Loose leads hang past the wrist of a robot's arm as it turns. On one side they could hook behind the wrist's hub or the rounded end of the claw plate. A guard is needed there; it turns with the claw.

- Datum: the wrist axis and the hub's outer face.
- The hub is 57 mm across, with a pilot of 28.55 mm that stands out 2.6 mm. A 25 mm shaft collar sits against the pilot.
- Three M5 threads are free, at 60°, 180° and 300° on a 47.6 mm circle, 6.35 mm deep.
- The claw plate's end has a 34 mm radius, just behind the hub. Keep leads at least 10 mm outside it.
- A motor pulley's rim comes within 56.8 mm of the axis.
- It should survive knocks and show what lies behind it. One a year.

The leads only have to slide over a smooth edge, so a flat disc is enough. Its size lies between two limits: at least 44 mm in radius to keep leads off the claw plate, and under 56.8 mm to miss the pulley. I take 50 mm, which overhangs the plate by 16 mm and leaves almost 7 mm to the pulley's rim.

Clear polycarbonate bends under a knock where acrylic would crack, and the hub's screws stay in view. The disc is 3 mm thick and lies flat on the hub's face. The screws' heads, 9.5 mm across, end almost 5 mm outside the pilot, so they clamp the disc alone. The 28.8 mm bore drops over the pilot and lets the collar through.

Three 5.5 mm holes match the free threads. An M5 x 8 screw then has 5 mm in the hub and doesn't reach its far side. The disc is routed from sheet in one go, with no bends and no second side.

CAD program (FreeCAD, mm):

```python
"""Wire guard."""

import math
import FreeCAD as App
import Part
from FreeCAD import Vector

CLEAR = {3: 3.4, 4: 4.5, 5: 5.5, 6: 6.6, 8: 8.5, 10: 10.5}
HUB_CIRCLE = 47.6
HUB_BORE = 28.6
TRAY_T = 3
GUARD_D = 100


def polar(r, angle, start=(0, 0)):
    return start[0] + r * math.cos(math.radians(angle)), start[1] + r * math.sin(math.radians(angle))


def bolt_circle(d, count, first=0):
    return [polar(d / 2, first + 360 * k / count) for k in range(count)]


def holes(shape, points, d):
    """Holes through the piece, along Z."""
    box = shape.BoundBox
    tools = [Part.makeCylinder(d / 2, box.ZLength + 2, Vector(x, y, box.ZMin - 1)) for x, y in points]
    return shape.cut(tools)


def disc(d, low, high):
    return Part.makeCylinder(d / 2, high - low, Vector(0, 0, low))


guard = disc(GUARD_D, 0, TRAY_T)
guard = holes(guard, [(0, 0)], HUB_BORE + 0.2)
guard = holes(guard, bolt_circle(HUB_CIRCLE, 3, 60), CLEAR[5])

result = guard
Part.show(result)
```
